- Guides one of two vertical 50 mm rods that keep a crane's gripper upright while it rides up by 150 mm.
- Datum: the rod's axis and a spot face, 118 mm across, on the underside of a 25 mm plate.
- The plate has an 80 mm bore and M8 threads at ±35, ±35 mm.
- The rod runs in bought bronze bushes, 50 × 60 × 40 mm, behind wipers of 50 × 60 × 7 mm.
- Above the plate 900 mm is free, below it 80 mm.
- If the gripper snags, each rod pushes sideways with 0.7 kN, acting 2.2 m below the plate.
- Dusty hall; the rod moves seldom.
- Needed: 24 a year.

A snag bends the rod with 0.7 kN × 2.2 m = 1.54 kNm, and only distance between the bushes keeps their load down. The free height is above the plate, so the sleeve runs 260 mm up from the spot face. With a bush near each end, 219 mm apart, the lower one sees about 7.7 kN, or 3.9 MPa on 50 × 40 mm.

Each end has a 60 mm seat, 47 mm deep, for one bush and one wiper. Between the seats the bore narrows to 52 mm: the step stops the bushes, and the rod passes with 1 mm of air.

A flange of 116 × 13 mm bears on the spot face from below, with four 9 mm holes. The body is turned to 79.88 mm to slip through the plate. S355 hollow bar saves most of the boring.

The part in build123d (millimetres):

```python
"""Guide sleeve."""

from functools import cache
from build123d import *

BOTH = (-1, 1)
CLEAR = {5: 5.5, 6: 6.6, 8: 9, 10: 11, 12: 13.5, 16: 17.5, 20: 22}  # ISO 273
EASY = 0.12
GUIDE_D = 50
GUIDE_BUSH, WIPER_L = (GUIDE_D, 60, 40), 7
SLEEVE_D, SLEEVE_L, SLEEVE_FLANGE_D, SLEEVE_FLANGE_T = 80, 260, 116, 13
SLEEVE_SCREWS = [(35 * s, 35 * t) for s in BOTH for t in BOTH]


def holes(d, places, depth=None):
    with Locations(*places):
        Hole(d / 2, depth)


def outline(points, radius=0, plane=Plane.XY):
    with BuildSketch(plane) as sketch:
        with BuildLine():
            Polyline(*points, close=True)
        make_face()
        if radius:
            fillet(sketch.vertices(), radius)
    return sketch.sketch


def half_section(*corners):
    """The section of a turned piece through (r, z), or (r, z, chamfer)."""
    points = []
    for k, corner in enumerate(corners):
        here = Vector(corner[:2])
        beside = (corners[k - 1], corners[(k + 1) % len(corners)])
        points += [here + (Vector(n[:2]) - here).normalized() * corner[2] for n in beside] if len(corner) > 2 else [here]
    return outline(points, plane=Plane.XZ)


@cache
def make_guide_sleeve():
    seat, way, r, deep = GUIDE_BUSH[1] / 2, GUIDE_D / 2 + 1, (SLEEVE_D - EASY) / 2, GUIDE_BUSH[2] + WIPER_L
    low, flange = -SLEEVE_FLANGE_T, SLEEVE_FLANGE_D / 2
    with BuildPart() as piece:
        revolve(half_section((seat, low, 1), (flange, low, 1), (flange, 0, 0.5), (r, 0), (r, SLEEVE_L, 2), (seat, SLEEVE_L, 1),
                             (seat, SLEEVE_L - deep), (way, SLEEVE_L - deep), (way, low + deep), (seat, low + deep)), Axis.Z)
        holes(CLEAR[8], SLEEVE_SCREWS)
    return piece.part


result = make_guide_sleeve()
```
